- Holds a pair of angular contact bearings in the bearing block of a ball screw.
- Three in each robot, 600 a year.
- Datum: the outer face of the bearing pair, on the screw's axis.
- Bearings: outer ring 26 mm outside; the turning inner ring is 15.1 mm across.
- The block's round boss is 40 mm across and ends 0.5 mm below the datum. It has four M3 threads on a 33 mm circle. A plate with a 40 mm bore slips over the boss afterwards.
- A 14 mm spacer turns with the screw and passes through the middle.
- On the spacer sits a locknut, 16 mm across flats, which turns 5 mm above the datum.
- A pulley turns 13.5 mm above the datum.
- Worst axial load: 2,160 N.

The retainer may press on the outer ring only. Its underside is relieved by 0.5 mm out to 21 mm diameter, so it bears between 21 and 26 mm and stays clear of the turning inner ring. Because the bearings stand 0.5 mm proud of the boss, the four screws clamp them and not the boss. Each screw takes 2,160 / 4 = 540 N.

The 14.5 mm bore leaves 0.25 mm round the spacer, narrow enough to keep coarse dust out. The 3.4 mm holes let the retainer shift by 0.2 mm on its screws, so it must be centred round the spacer before they are tightened. The outside is 39.5 mm, so the 40 mm bore of the next plate passes over it. With 4 mm of thickness it stays 1 mm below the locknut, so it can't be made much thicker. The 3 mm screw heads lie outside the locknut and stay 6.5 mm below the pulley.

It is a round part with concentric steps, so I turn it from free-cutting steel bar and then drill four 3.4 mm holes.

The part in CadQuery (millimetres):

```python
"""Bearing retainer."""

import cadquery as cq

CLEAR = {2: 2.4, 2.5: 2.9, 3: 3.4, 4: 4.5, 5: 5.5, 6: 6.6, 8: 9}
LEAD_IN = 0.5
FIXED = dict(bore=10, d=26, wide=8, ring=15.1, floor=-10.5, shoulder=21)  # two matched 7000 bearings, back to back, which the locknut preloads; from the outer face of the block
RETAINER = dict(d=39.5, thick=4, bore=14.5, relief=0.5, circle=33)

r, t, bore, relief = RETAINER["d"] / 2, RETAINER["thick"], RETAINER["bore"] / 2, FIXED["shoulder"] / 2

retainer = (
    cq.Workplane("XY")
    .circle(r)
    .extrude(t)
    .faces(">Z")
    .edges()
    .chamfer(LEAD_IN)
    .cut(cq.Workplane("XY").circle(bore).extrude(t))
    .cut(cq.Workplane("XY").circle(relief).extrude(RETAINER["relief"]))
)

retainer_holes = (
    cq.Workplane("XY")
    .polarArray(RETAINER["circle"] / 2, 45, 360, 4)
    .circle(CLEAR[3] / 2)
    .extrude(t)
)

result = retainer.cut(retainer_holes)
```
